A robot's shoulder needs a cushion on each side of its end-stop lug; 800 are needed a year. The cushion sits inside the rotating link, against the lug's flat radial flank, which runs from 57.5 to 81 mm from the shoulder's axis. The drum wall lies at 81 mm and meets the lug in a 4 mm radius. Both sizes hold at the drum's open edge: flank and wall have 1° of draft, and close in on the cushion toward the top. A reducer fills everything inside 55 mm, and there is 24 mm of height above the drum's open edge.

A fixed steel post with a radial face from 57 to 77 mm, overlapping 21 mm of that height, must first touch the cushion 20° from the lug. The worst blow is about 170 J, and the link must stop within 12° of first touch. Grease and indoor temperatures are normal.

The cushion has to swallow 170 J in a short arc. If it yields 9°, that is 10.5 mm at the post's middle radius, with 16 kN on average and about 32 kN at the end. Over the post's 20 × 21 mm that is some 76 MPa, so I choose a hard TPU, 70 Shore D, and leave the blow to be tested.

The block is a 20° piece of a ring, from 57 to 79 mm radius and 23 mm high. That leaves 2 mm to the reducer and 2 mm to the drum wall for it to swell. The outer corners are rounded 4.5 mm to clear the lug's root.

It is injection moulded with 1° of draft. A solid block this thick would sink as it cools, so four tapered holes of about 4 mm core it into walls of roughly 4 to 7 mm. They also give the urethane room to move into. Its two sides are alike, so one shape serves both flanks. It is glued to the lug's flank, since nothing else holds it there: loose, it would sink onto the fixed plate that lies 2 mm below the drum, and drag.

The part in build123d (millimetres):

```python
"""Buffer. The shoulder's axis stands at x = -68; z = 0 is the drum's open edge, and z rises into the drum."""

import math
from build123d import *

DRAFT = 1  # degrees, on the moulding's sides and holes


def polar(r, angle, x=0):
    return x + r * math.cos(math.radians(angle)), r * math.sin(math.radians(angle))


def lean(height, angle=DRAFT):
    return height * math.tan(math.radians(angle))


SHOULDER_BUFFER = (57, 79, 10)
STOP_BLOCK_H = 23
SHOULDER_BUFFER_CORNER, BUFFER_HOLE_D, BUFFER_HOLE_PITCH = 4.5, 4, 8.4


def cone(r, z0, z1, x=0, angle=DRAFT, mode=Mode.ADD):
    """A drafted drum of radius r at z0 that narrows toward z1."""
    radii = (r, r - lean(abs(z1 - z0), angle))
    with Locations((x, 0, (z0 + z1) / 2)):
        Cone(*(radii if z1 > z0 else radii[::-1]), abs(z1 - z0), mode=mode)


def mid_r(ring):
    return (ring[0] + ring[1]) / 2


ring = SHOULDER_BUFFER
height = STOP_BLOCK_H
corner = SHOULDER_BUFFER_CORNER
grid = 2

(inner, outer, half), axis = ring, -mid_r(ring)
with BuildPart() as block:
    with BuildSketch():
        Polygon((axis, 0), polar(2 * outer, -half, axis), polar(2 * outer, half, axis), align=None)
    extrude(amount=height, taper=DRAFT)
    cone(outer, 0, height, axis, mode=Mode.INTERSECT)
    cone(inner, 0, height, axis, -DRAFT, Mode.SUBTRACT)
    for radius, side in ((corner, -1), (1, 0)):
        fillet(block.edges().filter_by(lambda e: abs((e % 0.5).Z) > 0.9 and abs((e @ 0.5).Y) > 1).group_by(Axis.X, tol_digits=2)[side], radius)
    with Locations((0, 0, height / 2)), GridLocations(BUFFER_HOLE_PITCH, BUFFER_HOLE_PITCH, grid, grid):
        Cone(BUFFER_HOLE_D / 2 + lean(height / 2), BUFFER_HOLE_D / 2 - lean(height / 2), height, mode=Mode.SUBTRACT)

result = block.part
```
